Nine leads rise through the swivel axis of a robot and twist 180° each way below this part. It holds their upper end so that the twist stays below and no plug feels it.

All positions are from the swivel axis. The leads sit in a slit rubber gland insert, 55 mm across when free, which wants a 54 mm hole on the axis to squeeze it. The turret has two posts with M5 threads, 12 mm to either side and 44 mm in front of the axis, with their tops level. Behind the axis stands the swivel motor, whose flat flange begins at 31.2 mm, at the same height as the posts' tops.

Some coolant mist gets in from above, inside the turret. The part turns with it and is fitted from above. 400 a year.

The load is only the leads' twist and weight, so a flat 3 mm plate across the two posts does the job. It is laser-cut from S235, tumbled so that no edge cuts a lead, and zinc-plated.

The 54 mm hole squeezes the insert by 1 mm, which grips each lead. The motor decides the outline. Behind the hole only 3.6 mm of plate remain, so the edge lies at 30.6 mm and clears the flange by 0.6 mm. At the sides there is room for 8 mm, which makes the plate 70 mm wide. In front it runs to 52 mm, 8 mm beyond the centres of the two 5.5 mm screw holes. The corners are rounded to 8 mm.

The model, in CadQuery:

```python
"""Harness plate. Holds the turret's end of the leads' twisting length.

The swivel axis is z, and y points to the rear. z = 0 is the underside of the robot's base, 281 below the posts' tops.
"""

import cadquery as cq

CLEARANCE = {3: 3.4, 4: 4.5, 5: 5.5, 6: 6.6, 8: 9, 10: 11, 12: 13.5}

GLAND_D = 54
HARNESS_PLATE_Z, HARNESS_PLATE_THICK = 281, 3
HARNESS_SCREWS = [(x, -44) for x in (-12, 12)]

plate = (
    cq.Workplane("XY", origin=(0, -52, HARNESS_PLATE_Z))
    .box(70, 52 + GLAND_D / 2 + 3.6, HARNESS_PLATE_THICK, centered=(True, False, False))
    .edges("|Z")
    .fillet(8)
    .faces(">Z")
    .workplane(origin=(0, 0, HARNESS_PLATE_Z + HARNESS_PLATE_THICK))
    .hole(GLAND_D)
    .pushPoints(HARNESS_SCREWS)
    .hole(CLEARANCE[5])
)

result = plate
```
